A servo-driven screw bends a robot's elbow or lifts its arm by drawing in this long nut, which pulls on a lever. From the servo's disc, along the screw: a bearing ends at 8.5 mm and the screw at 76 mm. The screw is right-handed, 18 mm across, 13 mm at the root, with a lead of 8 mm. The lever's 8 mm grooved pin crosses the axis at a distance that varies from 99.3 to 152 mm, and its fork, with holes of 8.3 mm for the pin, leaves a slot of 12.6 mm. Near the bearing the nut dips into an opening 25.2 mm wide. It has to carry 1,300 N of pull, unlubricated, and 160 are needed a year.

The two ends of travel set the length. At 99.3 mm the nut may not touch the bearing, so its mouth lies 90 mm from the pin, which leaves 0.8 mm. At 152 mm the same mouth still overlaps the screw's tip by 14 mm.

Only the first 16 mm are threaded, with 0.25 mm of radial play for dry running. Both ends of the thread are countersunk past the root. Beyond it a 19 mm bore gives the tip room to within 22 mm of the pin.

The outside is 24 mm, to pass the 25.2 mm opening. That leaves walls of 2.5 mm. A 6 mm cross hole lets out powder and air; there the pull makes about 9 MPa. The flat eye is 12 mm thick and 16 mm wide, and bears on the pin with 1,300 / (8 x 12) = 14 MPa.

I print it in nylon powder, since the bore is closed at one end. The pin's seat is reamed to 7.97 mm, so the pin grips the nut and turns in the fork.

The model, in build123d:

```python
"""Piston nut. The origin is the middle of the pin's seat, with the pin along x; z points away from the servo, so the mouth is at z = -90."""

import math
from functools import cache
from build123d import *

ADD = Mode.ADD
CUT = Mode.SUBTRACT
CENTRE = [(0, 0)]
PRESS = 0.03
PIN_D = 8
SCREW_D = 18
SCREW_ROOT = 13
SCREW_LEAD = 8
NUT_D = 24
NUT_BORE = 19
NUT_L = 90
NUT_THREAD = 16


def across(axis, at):
    """The sketch plane square to an axis. Its coordinates are (y, z) for x, (x, z) for y and (x, y) for z."""
    return {"x": Plane.YZ.offset(at), "y": Plane.XZ.offset(-at), "z": Plane.XY.offset(at)}[axis]


def push(sketch, axis, start, end, mode):
    extrude(sketch.sketch, amount=(start - end) if axis == "y" else (end - start), dir=across(axis, 0).z_dir, mode=mode)


def boss(axis, spots, d, start, end, mode=ADD):
    with BuildSketch(across(axis, start)) as sketch:
        with Locations(*spots):
            Circle(d / 2)
    push(sketch, axis, start, end, mode)


def bore(axis, spots, d, start, end):
    boss(axis, spots, d, start, end, CUT)


def link(axis, a, b, width, start, end, mode=ADD):
    """A bar or slot with round ends about a and b."""
    with BuildSketch(across(axis, start)) as sketch:
        with Locations(((a[0] + b[0]) / 2, (a[1] + b[1]) / 2)):
            SlotCenterToCenter(math.dist(a, b), width, rotation=math.degrees(math.atan2(b[1] - a[1], b[0] - a[0])))
    push(sketch, axis, start, end, mode)


def turned(profile, at=Location(), mode=ADD):
    """A profile of (radius, z) revolved about the z axis of at."""
    with BuildPart(mode=Mode.PRIVATE) as round_body:
        with BuildSketch(Plane.XZ):
            Polygon(*profile, align=None)
        revolve(axis=Axis.Z)
    add(round_body.part.moved(at), mode=mode)


@cache
def threaded_bar(d, root, lead, crest, foot, z0, z1):
    """A right-hand trapezoidal thread, crest and foot wide at tip and root. Its groove crosses +x at z = 0."""
    top, floor = (lead - crest) / 2, (lead - foot) / 2
    over = top + (top - floor) * 0.4 / (d - root)
    section = Face(Wire.make_polygon([(root / 2, 0, -floor), (d / 2 + 0.2, 0, -over), (d / 2 + 0.2, 0, over), (root / 2, 0, floor)]))
    groove = Solid.sweep(section, Wire([Edge.make_helix(lead, lead / 2, d / 2)]), is_frenet=True)
    with BuildPart() as bar:
        with Locations(Pos(0, 0, (z0 + z1) / 2) * Rot(0, 0, 50)):
            Cylinder(d / 2, z1 - z0)
        for k in range(math.floor(2 * z0 / lead) - 1, math.ceil(2 * z1 / lead) + 1):
            add(Pos(0, 0, k * lead / 2) * Rot(0, 0, 180 * k) * groove, mode=CUT)
    return bar.part


def nut_thread(mouth):
    """The thread for a piston's screw, countersunk past its root at both ends."""
    r = NUT_BORE / 2
    add(threaded_bar(SCREW_D + 0.5, SCREW_ROOT + 0.5, SCREW_LEAD, 3.4, 4.8, mouth - 1, mouth + NUT_THREAD + 1), mode=CUT)
    for z, inward in ((mouth, 1), (mouth + NUT_THREAD, -1)):
        turned([(0, 0), (r, 0), (0, inward * r)], Pos(0, 0, z) * Rot(0, 0, 20), CUT)


with BuildPart() as nut:
    turned([(0, -NUT_L), (NUT_D / 2, -NUT_L), (NUT_D / 2, -22), (5.5, -10), (0, -10)])
    link("x", (0, 0), (0, -12), 16, -6, 6)
    bore("z", CENTRE, NUT_BORE, NUT_THREAD - NUT_L, -22)
    bore("y", [(0, -28)], 6, -NUT_D, NUT_D)  # lets powder and air out
    bore("x", CENTRE, PIN_D - PRESS, -6, 6)
    nut_thread(-NUT_L)

result = nut.part
```
